The rear wall of an enclosed laboratory robot shuts its mains bay and carries the connections. 150 a year. Datum: x from the machine's middle, z from the bench.

- Lies on posts at x = ±612 (M4 threads at z = 165, 375, 585, 795), a beam from z = 804 up (M4 at x = 0, ±400, z = 882) and the base plate's edge, z = 92 to 98 (seven M3, 170 apart, z = 95).
- Presses a 1.5 mm foam seal at the deck, z = 170 to 184, through M4 threads at x = -285, -135, 25, 175, 335, 485, z = 165.
- At z = 134: C14 inlet (48 x 28 cut-out) at x = 470, 24 mm network coupler at 90, 60 mm fan (holes 50 square) at 230, M4 earth stud at 526.
- Air must leave the bay; fingers must not enter.
- People should see in above the deck, through a bonded pane.
- Room: x within ±628, below z = 912.

Everything this wall meets lies in one plane, so it can stay flat: 2 mm steel, laser-cut in one piece and powder coated, with the earth stud's seat masked to bare metal. A flat blank needs no tool at 150 a year.

It measures 1254 x 822. The foot reaches z = 88, 4 below the base plate, so the joint is covered. The top stops at 910, 2 under the roof. Seventeen M4 and seven M3 clearance holes fix the sheet to the threads behind, and five more M4 holes take the fan and the earth stud. The six along the deck pull the sheet against the foam seal.

Sixteen slots vent the bay and five more stand in front of the fan. Each is 6 wide and 40 high, too narrow for a finger. The window starts a little above z = 305 and ends at 800, just under the beam. A broad margin of steel is left round it for the pane's bond.

The part in CadQuery (millimetres):

```python
"""Back."""

import cadquery as cq

BOTH = (-1, 1)


def grid(first, second):
    return [(a, b) for a in first for b in second]


def row(count, pitch, middle=0):
    return [middle + (k - (count - 1) / 2) * pitch for k in range(count)]


def about(middle, *offsets):
    return [middle + side * offset for offset in offsets for side in BOTH]


CLEAR = {2: 2.4, 2.5: 2.9, 3: 3.4, 4: 4.5, 5: 5.5, 6: 6.6, 8: 9}
HALF_X, HALF_Y = 627, 282
BASE_Z = 92
BASE_T = 6
DECK_Z = 180
DECK_T = 10
TOP_Z = 912
POST_W = 30
POST_X = HALF_X - POST_W / 2
SHEET_T = 2
BACK_WINDOW = [(-488, 312, 25), (560, 305, 25), (560, 800, 25), (-538, 800, 25), (-538, 700, 300)]
FAN_X, INLET_X, NETWORK_X, VENTS_X, SOCKET_Z = 230, 470, 90, -90, 134
BATTENS, BATTEN = row(3, 310, 100), (170, 15, 10)
FAN_HOLES = 50

BACK_SCREWS = [*grid(about(0, POST_X), row(4, 210, 480)), *grid(row(3, 400), [882])]
BACK_FOOT_SCREWS = grid(row(7, 170), [BASE_Z + BASE_T / 2])
BACK_DECK_SCREWS = [(a, DECK_Z - DECK_T - BATTEN[2] / 2) for x in BATTENS for a in about(x, 75)]
BACK_EARTH_SCREWS = [(INLET_X + 56, SOCKET_Z)]
FAN_SCREWS = grid(about(FAN_X, FAN_HOLES / 2), about(SOCKET_Z, FAN_HOLES / 2))

wall = cq.Workplane("XZ", origin=(0, HALF_Y + SHEET_T, 0))

window = wall.polyline([(x, z) for x, z, r in BACK_WINDOW]).close().extrude(SHEET_T)
for x, z, r in BACK_WINDOW:
    window = window.edges(cq.selectors.NearestToPointSelector((x, HALF_Y + SHEET_T / 2, z))).fillet(r)

# IEC 60320 C14 inlet
inlet = wall.moveTo(INLET_X, SOCKET_Z).rect(48, 28).extrude(SHEET_T).edges("|Y").fillet(1)

bottom, top = BASE_Z - 4, TOP_Z - 2
result = (
    wall.moveTo(0, (bottom + top) / 2)
    .rect(2 * HALF_X, top - bottom)
    .extrude(SHEET_T)
    .edges("|Y")
    .fillet(2)
    .cut(window)
    .cut(inlet)
    .pushPoints([(NETWORK_X, SOCKET_Z)])
    .circle(24 / 2)
    .cutBlind(SHEET_T)
    .pushPoints(grid([*row(16, 10, VENTS_X), *row(5, 10, FAN_X)], [SOCKET_Z]))
    .slot2D(40, 6, 90)
    .cutBlind(SHEET_T)
    .pushPoints([*BACK_SCREWS, *BACK_DECK_SCREWS, *FAN_SCREWS, *BACK_EARTH_SCREWS])
    .circle(CLEAR[4] / 2)
    .cutBlind(SHEET_T)
    .pushPoints(BACK_FOOT_SCREWS)
    .circle(CLEAR[3] / 2)
    .cutBlind(SHEET_T)
)
```
